We need 4,000 of these a year: the adjustable finger that carries a soft pad on one jaw of a small robot gripper.

It bolts up under a lever arm 8 mm wide that ends 27.5 mm from the jaw's pivot. The joint has 90 degree teeth at 1.6 mm pitch, and one of the lever's grooves is centred on the arm's end. Two M3 screws, 8 mm apart, come down through a slot that lets their centres lie anywhere from 9.2 to 24.2 mm from the pivot; their tips reach 3.5 mm below the teeth's pitch line.

The pad's back is 15 x 21 mm, centred 23 mm below that line. It has four rubber studs on 7.5 x 10 mm, with 3.2 mm necks 1.5 mm long and 4.4 mm barbs. By resetting the finger, the user must be able to place the pad's back from 20.8 to 35.2 mm from the pivot. The gripped part pushes the pad outward with up to 15 N. Keep it light, since it swings on every cycle.

The pad has to move 14.4 mm, but with screws 8 mm apart the slot gives only 7 mm, or four whole teeth. I tap three holes at 8 mm spacing instead of two. Moving to the inner pair adds another 8 mm, and the second range starts one tooth after the first ends.

The finger is an L with one side view across its width. An extrusion in 6061-T6 gives that shape cheaply; each piece is sawn off, then milled for the narrow arm, teeth and holes, and anodised.

The arm is 8 mm wide to match the lever and 4 mm thick, so the screws stop 0.5 mm short of its underside. At the outer screw 5 x 3.6 mm is left: 15 N x 21 mm / 10.8 mm³ = 29 MPa.

The leg widens to 15 mm behind the pad and is 3.5 mm thick. Counterbores 5.8 mm wide and 2 mm deep leave the 1.5 mm that the stud necks need, and room for the barbs to open.

The model, in CadQuery:

```python
"""Finger; x runs outward from its back, z up from its tip.

SCREW_X holds with the back flush with the lever's end, 27.5 mm from the pivot.
"""

import cadquery as cq

EDGE = 0.3  # edge break on the anodised pieces
TOOTH_PITCH = 1.6
TOOTH_CREST = 0.2
TOOTH_DEPTH = (TOOTH_PITCH - TOOTH_CREST) / 2
ARM_W = 8
ARM_L = 27.5
SEAT_Z = 34  # pitch line of the teeth
FINGER_ARM_T = 4
FINGER_NOSE_R = 2
FINGER_FILLET = 2
LEG_T = 3.5
LEG_W = 15
LEG_H = 28.5
SHOULDER_R = 1
FINGER_ROOT_Z = SEAT_Z - TOOTH_PITCH / 4
FINGER_CREST_Z = FINGER_ROOT_Z + TOOTH_DEPTH
FINGER_GROOVES = 17
FINGER_GROOVE_X = -(FINGER_GROOVES - 0.5) * TOOTH_PITCH  # the innermost one
SCREW_X = 20.8  # outer screw, from the pivot
SCREW_PITCH = 8
FINGER_TAPS = [SCREW_X - ARM_L - k * SCREW_PITCH for k in range(3)]  # the third hole serves the wide settings
PAD_Z = 11
STUD_PITCH_Y = 7.5
STUD_PITCH_Z = 10
STUD_HOLE_D = 3.2
STUD_BORE_D = 5.8
STUD_BORE_DEPTH = 2
SCREW_D = 3


def near(a, b):
    return abs(a - b) < 1e-4


def tooth_grooves(first_x, count, root_z):
    """A row of V-grooves that open upward."""
    half = TOOTH_DEPTH + TOOTH_CREST / 4
    return (
        cq.Sketch()
        .push([(first_x + k * TOOTH_PITCH, root_z) for k in range(count)])
        .polygon([(0, 0), (half, half), (-half, half), (0, 0)])
    )


def finger_outline():
    """Side view of the finger before its teeth are cut."""
    under = SEAT_Z - FINGER_ARM_T
    return (
        cq.Workplane("XZ")
        .moveTo(0, 0)
        .lineTo(0, FINGER_CREST_Z)
        .lineTo(FINGER_GROOVE_X + TOOTH_DEPTH, FINGER_CREST_Z)
        .lineTo(FINGER_GROOVE_X, FINGER_ROOT_Z)
        .lineTo(-ARM_L, FINGER_ROOT_Z)
        .lineTo(-ARM_L, under + FINGER_NOSE_R)
        .tangentArcPoint((-ARM_L + FINGER_NOSE_R, under), relative=False)
        .lineTo(-LEG_T - FINGER_FILLET, under)
        .tangentArcPoint((-LEG_T, under - FINGER_FILLET), relative=False)
        .lineTo(-LEG_T, 0)
        .close()
    )


leg = (
    cq.Workplane("XY")
    .box(LEG_T, LEG_W, LEG_H, centered=(False, True, False))
    .translate((-LEG_T, 0, 0))
    .edges("|Z and <X")
    .chamfer(EDGE)
)

finger = finger_outline().extrude(ARM_W / 2, both=True).union(leg)
finger = (
    finger.edges("|X")
    .filter(lambda e: near(e.Center().z, LEG_H) and near(abs(e.Center().y), ARM_W / 2))
    .fillet(SHOULDER_R)
)
finger = finger.faces(">X").edges("not >Z").chamfer(EDGE)

grooves = tooth_grooves(FINGER_GROOVE_X + TOOTH_PITCH, FINGER_GROOVES - 1, FINGER_ROOT_Z)
finger = finger.cut(cq.Workplane("XZ").placeSketch(grooves).extrude(ARM_W, both=True))

finger = (
    finger.copyWorkplane(cq.Workplane("XY", origin=(0, 0, FINGER_CREST_Z)))
    .pushPoints([(x, 0) for x in FINGER_TAPS])
    .hole(SCREW_D, FINGER_ARM_T + 1)
)
finger = (
    finger.copyWorkplane(cq.Workplane("YZ", origin=(0, 0, PAD_Z)))
    .rarray(STUD_PITCH_Y, STUD_PITCH_Z, 2, 2)
    .cboreHole(STUD_HOLE_D, STUD_BORE_D, STUD_BORE_DEPTH, LEG_T)
)

result = finger
```
